A globe's hollow sheet-metal base is closed from below by a plastic cover, which needs something firm to screw into. Heights are from the floor, x and y from the centre.

- The shell's top has its underside at 57.7 mm, flat out to radius 15 mm. Past that the shell drops steeply: its inside is at radius 17.4 mm at a height of 55 mm, and at 19.3 mm at a height of 50 mm. An M10 stud comes through it, with a 20 mm washer and a nut 16 mm across flats, tightened by a tubular spanner.
- Two pegs beside the stud, 3 mm at x = +9.2 and 3.5 mm at x = -9.2, reach 1.7 mm below that underside. They must fix the piece's direction.
- The cover's screw wells end at 25 mm, at x = 2.5 and y = +25 and -25. Its M3 screws reach 3 mm higher.
- At worst it carries 110 N from the stud down to the wells.
- Stay within 36 mm of the centre; switch and jack lie beyond.

Make 50,000 a year, cheaply. Nobody sees it.

A bent strip of galvanised steel, 2 mm thick and 19 mm wide, does the job from a progressive die. It needs no paint, because it is hidden.

The strip forms a hat. Its top goes under the nut, two legs go down, and two feet turn outward at 25 mm. The legs are 25 mm apart inside, which leaves room for a spanner round the nut. The flat part of the top ends within the shell's flat, so it clamps squarely. Just below, the corners of the bends clear the shell's steep side by only 0.25 mm, so the strip can't be wider, nor the legs further apart.

With 55 N on each foot, 15 mm out from the washer's edge, the top sees 55 x 15 / 12.7 = 65 MPa, well below the steel's yield.

The 2 mm sheet alone is short for an M3 thread, so each hole has a drawn collar that adds 1.2 mm and uses the full 3 mm of screw. Notches of 3.2 and 3.7 mm, open at the edges, take the pegs. They differ, so the strap fits one way round only.

The part in OpenSCAD (millimetres):

```openscad
// Strap. Keyed by the pegs beside the stud and clamped under the stud's nut; the bottom cover screws into its feet

$fn = 96;
eps = 0.01;

pegs = [[9.2, 3], [-9.2, 3.5]];
peg_gap = 0.2;
base_top = 58.5;
sheet_t = 0.8;
stud_hole_d = 10.5;
strap_t = 2;
strap_w = 19;
strap_span = 29;
strap_l = 63;
strap_z = 25;
strap_corner = 2;
strap_screws = [[2.5, 25], [2.5, -25]];  // off centre, so that the cover screws on one way round only
tap_d = 3;
tap_collar = 1.2;

top = base_top - sheet_t;  // upper face of the strap
outer = strap_span / 2;
inner = strap_span / 2 - strap_t;
foot = strap_z + strap_t;

function arc(centre, r, from, to, steps = $fn / 4) =
    [for (i = [0 : steps])
        let (a = from + (to - from) * i / steps)
        centre + r * [cos(a), sin(a)]];

// bends: radius strap_t inside, 2 * strap_t outside
module half_profile() {
    top_bend = [inner - strap_t, top - 2 * strap_t];
    foot_bend = [outer + strap_t, foot + strap_t];
    end = strap_l / 2 + eps;
    polygon(concat(
        [[0, top]],
        arc(top_bend, 2 * strap_t, 90, 0),
        arc(foot_bend, strap_t, 180, 270),
        [[end, foot], [end, strap_z]],
        arc(foot_bend, 2 * strap_t, 270, 180),
        arc(top_bend, strap_t, 0, 90),
        [[0, top - strap_t]]
    ));
}

module outline() {
    offset(r = strap_corner)
        offset(delta = -strap_corner)
            square([strap_w, strap_l], center = true);
}

module strap() {
    intersection() {
        rotate([90, 0, 90])
            linear_extrude(strap_w + 2 * eps, center = true)
                for (side = [0, 1])
                    mirror([side, 0]) half_profile();
        translate([0, 0, strap_z - eps])
            linear_extrude(top - strap_z + 2 * eps) outline();
    }
}

module peg_slot(x, d) {
    translate([0, 0, top - 1.5 * strap_t])
        linear_extrude(2 * strap_t)
            hull()
                for (end = [x, 3 * x])
                    translate([end, 0]) circle(d = d + peg_gap);
}

module collars() {
    for (p = strap_screws)
        translate([p[0], p[1], foot - eps])
            cylinder(d = tap_d + strap_t, h = tap_collar + eps);
}

module taps() {
    for (p = strap_screws)
        translate([p[0], p[1], strap_z - strap_t])
            cylinder(d = tap_d, h = 3 * strap_t + tap_collar);
}

difference() {
    union() {
        strap();
        collars();
    }
    translate([0, 0, top - 2 * strap_t])
        cylinder(d = stud_hole_d, h = 3 * strap_t);
    for (peg = pegs)
        peg_slot(peg[0], peg[1]);
    taps();
}
```
